Every position of this servo motor's shaft is measured from the mounting face: a clamp coupling takes 14 h6 up to 30 mm ahead, a ball bearing of 15 mm bore lies from 0.5 ahead to 10.5 behind, and one of 10 mm bore from 45 to 53 behind. Between them a pressed-on rotor core, bored 16 ± 0.026, with a tab 2.9 wide that reaches in to 7.05 mm from the axis, fills 16.75 to 40.75, and an encoder hub with a 6 H7 bore 4.3 deep starts at 57.5. It turns at up to 6,000 rpm with 2.23 N m, 245 N across at 25 mm ahead and 74 N along either way, within 0.02 mm of run-out, and 60,000 are made a year.

The diameters fall away on both sides of one collar, 19.4 mm across, so the core, rear bearing and hub go on from the rear and the front bearing from the front. The collar stops both the core and the front bearing.

C45 is enough: the side load bends the shaft with 245 N x 30 mm = 7.35 N m at the front bearing, 22 MPa at 15 mm.

A push toward the motor has no shoulder at the front bearing and relies on the fit. The seat is 15.011 mm, at least 0.007 tight in a 15.000 bore, which holds over 1 kN against 74 N. The core's seat is 16.05, tight at both limits of the punched bores, with a keyway 3 mm wide for the tab. The hub's seat is 6.024, tight in any H7 bore.

I turn it from bar, mill the keyway, then grind the seats between centre holes left in both ends. All seats then share one axis, which the 0.02 mm of run-out needs.

The model, in build123d:

```python
"""Shaft."""

import math
from build123d import *

SQUARE = 60
LEAD_IN = 0.3
PILOT_H = 3
LIP_T = 2.5
FRONT_BEARING = (15, 35, 11)  # 6202: bore, outside, width
FRONT_BEARING_AT = PILOT_H - LIP_T - FRONT_BEARING[2]
REAR_BEARING = (10, 26, 8)  # 6000
REAR_BEARING_AT = -53
SHEET = 0.5
SHEETS = 43
STACK = SHEET * SHEETS  # height of the stator's sheets, on whose middle the rotor core is centred
STACK_FRONT = -18
STACK_AT = STACK_FRONT - STACK
STACK_MIDDLE = STACK_AT + STACK / 2
SHAFT_D, SHAFT_OUT, SHAFT_CHAMFER, SHAFT_STEP_AT = 13.995, 30, 0.7, 2
CENTRE_D, CENTRE_CONE, CENTRE_DEPTH = 2, 4.25, 4.5
FRONT_FIT, REAR_FIT = 0.011, 0.004  # m5 in the front bearing, whose fit carries the thrust, k5 in the rear one
CORE_FIT = 0.05  # of the ground seat in laminations and discs
KEYWAY_W = 3
KEYWAY_FLOOR = 6.85
COLLAR_D, CORE_BORE, REAR_COLLAR_D, NECK_D = 19.4, 16, 13, 9
NECK_AT, HUB_AT, SHAFT_END = -53.5, -57.5, -61.3
PACK_SHEETS = 22
PACK = SHEET * PACK_SHEETS
DISC_T = 1
HUB_BORE = 6
HUB_FIT = 0.024


def lean(height, degrees):
    """How far a drafted face moves over that height."""
    return abs(height) * math.tan(math.radians(degrees))


def half_section(points, corners=(), radius=0):
    """A section to revolve about Z, from (radius, z) points; the corners named get a fillet."""
    with BuildSketch() as section:
        add(Face(Wire.make_polygon(points)))
        if corners:
            fillet([section.vertices().sort_by_distance(p)[0] for p in corners], radius)
    return Plane.XZ * section.sketch


def top_plane(x, z, height=SQUARE / 2):
    """A plane at that height above the shaft's axis: its x runs across the motor, its y toward the rear."""
    return Plane(origin=(x, height, z), x_dir=(1, 0, 0), z_dir=(0, 1, 0))


DISC_FRONT, DISC_REAR = STACK_MIDDLE + PACK + DISC_T, STACK_MIDDLE - PACK - DISC_T
CORE_END = DISC_REAR - 1
REAR_SHOULDER = REAR_BEARING_AT + REAR_BEARING[2]
SHAFT_STEPS = [(SHAFT_D, SHAFT_STEP_AT), (FRONT_BEARING[0] + FRONT_FIT, FRONT_BEARING_AT), (COLLAR_D, DISC_FRONT), (CORE_BORE + CORE_FIT, CORE_END),
               (REAR_COLLAR_D, REAR_SHOULDER), (REAR_BEARING[0] + REAR_FIT, NECK_AT), (NECK_D, HUB_AT), (HUB_BORE + HUB_FIT, SHAFT_END)]


def shaft_profile():
    """(radius, z) from tip to rear end, with a chamfer on the open corner of each step."""
    points = [(SHAFT_D / 2 - SHAFT_CHAMFER, SHAFT_OUT), (SHAFT_D / 2, SHAFT_OUT - SHAFT_CHAMFER)]
    for (d, z), (following, _) in zip(SHAFT_STEPS, SHAFT_STEPS[1:] + [(0, None)]):
        a, b = d / 2, following / 2
        if abs(b - a) < 2 * LEAD_IN:  # a low step is all chamfer
            points += [(a, z + max(a - b, 0)), (b, z - max(b - a, 0))]
        else:
            points += [(a, z), (b - LEAD_IN, z), (b, z - LEAD_IN)] if b > a else [(a, z + LEAD_IN), (a - LEAD_IN, z), (b, z)]
    return points[:-1]


def centre_hole(face, way):
    """From the drill's point out to the mouth of the 60 degree cone."""
    r, mouth = CENTRE_D / 2, CENTRE_CONE / 2
    return [(x, face + way * z) for x, z in ((0, CENTRE_DEPTH), (r, CENTRE_DEPTH - lean(r, 31)), (r, lean(mouth - r, 60)), (mouth, 0))]


with BuildPart() as shaft:
    revolve(half_section([*centre_hole(SHAFT_OUT, -1), *shaft_profile(), *centre_hole(SHAFT_END, 1)[::-1]]), Axis.Z)
    with BuildSketch(top_plane(0, 0, KEYWAY_FLOOR)):
        SlotCenterPoint((0, -(DISC_FRONT + CORE_END) / 2), (0, -DISC_FRONT), KEYWAY_W)
    extrude(amount=COLLAR_D / 2, mode=Mode.SUBTRACT)

result = shaft.part
```
